Give a steel drive wheel its running surface.

- The hub's rim is plain, 150 mm across and 46 mm wide. The axle runs 100 mm above the floor.
- Beside the rim, 6 mm is free toward the vehicle's middle and 16 mm outward.
- Load: 810 N down with 350 N of drive at full pull. The motor can give up to 76 N m for short times.
- Speed: 75 rpm, many hours a day. The vehicle also turns about its own axle, which scrubs the wheel sideways.
- Floor: dry indoor concrete with glued-down tape, which must not be torn or marked.
- The surface must not creep on the rim.
- Quantity: 600 a year.

The rim and the axle's height set the thickness: 25 mm, for 200 mm across. The open choice is the material and how it holds. I take polyurethane of about 92 Shore A. It grips dry concrete, wears slowly and leaves few marks, where ordinary black rubber smears.

It is pressed and cured directly on the hub, which is blasted, coated with a bonding agent for polyurethane and stood in the mould. A pressed-on band could creep. Here 76 N m at a 75 mm radius is about 1,010 N, spread over 21,700 mm² of bond, or less than 0.05 MPa.

The tread is 50 mm wide, 2 mm beyond the rim on each side. That protects the steel edge and keeps 4 mm clear on the tight inner side. Small 45° faces lead from the rim's edges to the full width. The outer edges are rounded to R8, so that turning on the spot doesn't tear a sharp corner or lift the tape.

CAD program (FreeCAD, mm):

```python
"""Tread. The axle is the z axis; z counts outward from the vehicle's middle, and the hub's rim lies from 158 to 204."""

import FreeCAD as App
import Part
from FreeCAD import Vector

WHEEL_D, HUB_D, WHEEL_W, WHEEL_Y = 200, 150, 50, 156
AXLE_Z = WHEEL_D / 2
HUB_FACE_Y = 204

HUB_INSET = WHEEL_Y + WHEEL_W - HUB_FACE_Y

near, inset = WHEEL_Y, HUB_INSET
tread = Part.makeCylinder(AXLE_Z, WHEEL_W, Vector(0, 0, near))
tread = tread.makeFillet(8, [e for e in tread.Edges if isinstance(e.Curve, Part.Circle)])
tread = tread.cut(Part.makeCylinder(HUB_D / 2, WHEEL_W + 2, Vector(0, 0, near - 1)))
bore_edges = [e for e in tread.Edges if isinstance(e.Curve, Part.Circle) and abs(e.Curve.Radius - HUB_D / 2) < 0.01]
tread = tread.makeChamfer(inset, bore_edges)

result = tread
Part.show(result)
```
